- Centres a gripper's bracket on a robot's tool face.
- Robot side: a 20 mm H7 recess, 6 mm deep.
- Bracket side: a reamed 10 mm hole through 5 mm plate. The plate lies flat on the tool face.
- The far side of the plate must stay flush, as a sensor's lead passes behind it.
- Four screws clamp the bracket and a separate pin sets its angle, so this piece only locates.
- The bracket comes off for cleaning; the piece must stay with it.
- Wet cleaning. 300 a year.

It only locates, so size and fit matter more than strength. A small stepped plug, turned from 303 stainless, does it, and can be wiped with the rest of the hand.

The head is 19.96 mm across. In a 20 mm H7 recess that lets the bracket sit at most 0.03 mm off centre, yet it still slides in by hand. It is 4 mm high in a 6 mm recess, so it cannot touch bottom and hold the bracket off the tool face.

The shank is 10.03 mm across in a 10 mm hole. This press fit keeps the plug on the bracket without a screw. At 5 mm long, it ends flush with the plate. The head's shoulder stops it against the plate, and 0.4 mm chamfers lead both ends in.

The part in CadQuery (millimetres):

```python
"""Centring boss."""

import cadquery as cq

PILOT = 0.04
PRESS = 0.01
LEAD_IN = 0.4  # a lead-in chamfer

TOOL_RECESS = 20
BRACKET_T = 5
BOSS_SHANK = 10

# for the ISO 9409 recess
result = (
    cq.Workplane("XY", origin=(0, 0, -4))
    .circle((TOOL_RECESS - PILOT) / 2)
    .extrude(4)
    .edges("%CIRCLE")
    .chamfer(LEAD_IN)
    .faces(">Z")
    .workplane()
    .circle((BOSS_SHANK + 3 * PRESS) / 2)
    .extrude(BRACKET_T)
    .faces(">Z")
    .edges()
    .chamfer(LEAD_IN)
)
```
